- Lets an operator watch a plasma through the outer door while stopping its ultraviolet light.
- Datum: door's centre, and the face of its pan that lies toward the chamber.
- Pan: 1.2 mm sheet with an opening 297 square. A shielding fabric, 0.1 thick, lies on it under the glass.
- Posts, 4.2 in diameter, stand round the glass on lines 155 from centre.
- A frame with an opening 290 square closes the front, its back 8 mm from the datum face. Between frame and glass lies a sponge strip, 6 wide and 4 thick when free, its outer edge 152 from centre, to be squeezed by a quarter to a half.
- Load: about 290 N from the sponge, spread round the edge.
- Room air, no vacuum.
- 150 a year.

Filtering is the main task, so the glass itself is the filter: amber sheet that stops ultraviolet and passes the visible glow. A film on clear glass could be scratched or peel.

It is cut 304 mm square. Each edge then lies 3.5 mm on the pan, enough to press the fabric against the metal all round, and keeps 0.9 mm from the posts, which catch it if it ever shifts; the sponge's pressure holds it in place.

Thickness follows from the stack. Of the 8 mm between pan face and frame, sheet and fabric take 1.3 mm. Glass of 4 mm leaves 2.7 mm for the sponge, which is squeezed by a third. The 290 N is spread over about 1.2 m of edge, only 0.24 N per mm, and the pan backs the glass under more than half of the strip's width. Corners are rounded at 3 mm, and there are no holes to start a crack.

CAD program (CadQuery, mm):

```python
"""Shield glass. z = 0 is its face on the fabric, 1.3 mm from the datum face; +z points away from the chamber."""

import cadquery as cq

PANE_R = 3
SHIELD_GLASS_W = 304
SHIELD_GLASS_T = 4

w = SHIELD_GLASS_W
h = SHIELD_GLASS_W
t = SHIELD_GLASS_T

pane = (
    cq.Workplane("XY")
    .box(w, h, t, centered=(True, True, False))
    .edges("|Z")
    .fillet(PANE_R)
)

result = pane
```
